Sixteen M5 screws of class 12.9 hold a robot's cast aluminium upper arm to its shoulder reducer. Each is tightened to about 10 kN, and together they pass on 430 N m at peak. The casting yields at less than 200 MPa, and the heads, 8.5 mm across, must not sink into it.

What the part meets, measured from the joint's axis:

- A flat round seat in the arm, 117 mm across, at the bottom of a recess.
- The screws, evenly spaced on a 100 mm circle.
- A 6 mm locating dowel at radius 38 mm, 216° round from one of the screws, anticlockwise as seen from their heads. Its end stands 3 mm out of the seat. It is drawn out towards the front in service, with the part in place.

The part is in plain view and is handled whenever the arm comes off. Yearly need: 400.

Straight on the casting, a head bears on the 33 mm² between 8.5 and 5.5 mm: 10 kN makes 300 MPa, and the aluminium would creep away under it. Through 4 mm of steel the load spreads to about 16.5 mm across, or 190 mm², and falls to some 53 MPa.

One ring does this better than sixteen washers. The screws are 19.5 mm apart, so the spread areas just fit side by side, and there is one piece to handle.

C45 is harder than plain sheet under the heads. The ring is cut flat by laser, 116 mm outside to drop into the seat and 56 mm inside. Sixteen holes of 5.5 mm take the screws. A 7 mm hole at radius 38 clears the dowel's end, so that the ring lies flat, and lets the dowel out with the ring in place.

It is tumbled for the hand and blackened, a finish too thin to settle under the screws.

CAD program (OpenSCAD, mm):

```openscad
// Shoulder ring.

$fn = 192;

clear = 5.5;  // M5 screws
out_circle = 100;
out_screws = 16;
output_dowel = [38, 216];  // radius, degrees
pull_dowel = 6;
ring = [116, 56];  // outside, bore
ring_t = 4;
eps = 0.01;

module tube(outside, bore, z0, z1) {
    translate([0, 0, z0])
        difference() {
            cylinder(d = outside, h = z1 - z0);
            translate([0, 0, -eps])
                cylinder(d = bore, h = z1 - z0 + 2 * eps);
        }
}

module drill(r, degrees, d) {
    rotate([0, 0, degrees])
        translate([r, 0, -eps])
            cylinder(d = d, h = ring_t + 2 * eps);
}

module clamp_ring() {
    difference() {
        tube(ring[0], ring[1], 0, ring_t);
        for (k = [0 : out_screws - 1])
            drill(out_circle / 2, 360 * k / out_screws, clear);
        drill(output_dowel[0], output_dowel[1], pull_dowel + 1);
    }
}

clamp_ring();
```
